A charging dock shows its state by a small light in its top, but the lamp sits on a circuit board 29.4 mm below the top face. Bring the light up to a slot of 7 x 2.2 mm, its corners rounded to 0.5 mm, in the 2.2 mm thick cap, flush with the outside and safe against being pushed in or pulled out; the lamp stands less than 2 mm above its board, the part goes in from below before the cap is fitted, and 100,000 docks are built a year.

Light has to travel 27 mm with little loss, so this is a solid bar of clear polycarbonate whose smooth sides reflect it inward. It is 2.14 mm thick throughout, 0.06 mm less than the width of the slot.

The foot is 4 mm wide and ends 2.4 mm above the board, just over the lamp. From there the bar widens evenly to 9 mm, which spreads the light over the whole slot.

Under the cap the 9 mm width forms a shoulder on each side of a neck 6.94 mm wide and 2.2 mm long. The shoulder stops the bar flush with the top face and keeps it from being pulled out; glue in the slot keeps it from being pushed in.

A plain bar 2.2 mm thick would not go into the slot: its square corners would overlap the slot's rounded ones by 0.19 mm, and its thickness would leave no play for the glue. So the bar is thinner by 0.06 mm and the neck's four long edges are rounded to 0.5 mm, with the mould parted at mid-thickness. The parting leaves a fine line across both end faces, which a plain signal light can bear.

The gate is on the shoulder's edge, so its mark lies on neither of the two faces that the light crosses. The profile is flat and needs only an open-and-shut mould.

CAD program (FreeCAD, mm):

```python
"""Light pipe. y runs upward, and is 0 at the cap's top."""

import FreeCAD as App
import Part
from FreeCAD import Vector

WALL = 2.2
GLUE_GAP = 0.06

x, z = 3.5 - GLUE_GAP / 2, 1.1 - GLUE_GAP / 2  # half the neck's width and thickness

corners = [(-4.5, -WALL), (4.5, -WALL), (4.5, -4), (2, -27), (-2, -27), (-4.5, -4)]
outline = Part.makePolygon([Vector(cx, cy, -z) for cx, cy in corners + corners[:1]])
body = Part.Face(outline).extrude(Vector(0, 0, 2 * z))

# the neck, rounded like the slot's corners
neck = Part.makeBox(2 * x, WALL, 2 * z, Vector(-x, -WALL, -z))
neck = neck.makeFillet(0.5, [e for e in neck.Edges if abs(e.CenterOfMass.y + WALL / 2) < 1e-6])

result = body.fuse(neck).removeSplitter()
Part.show(result)
```
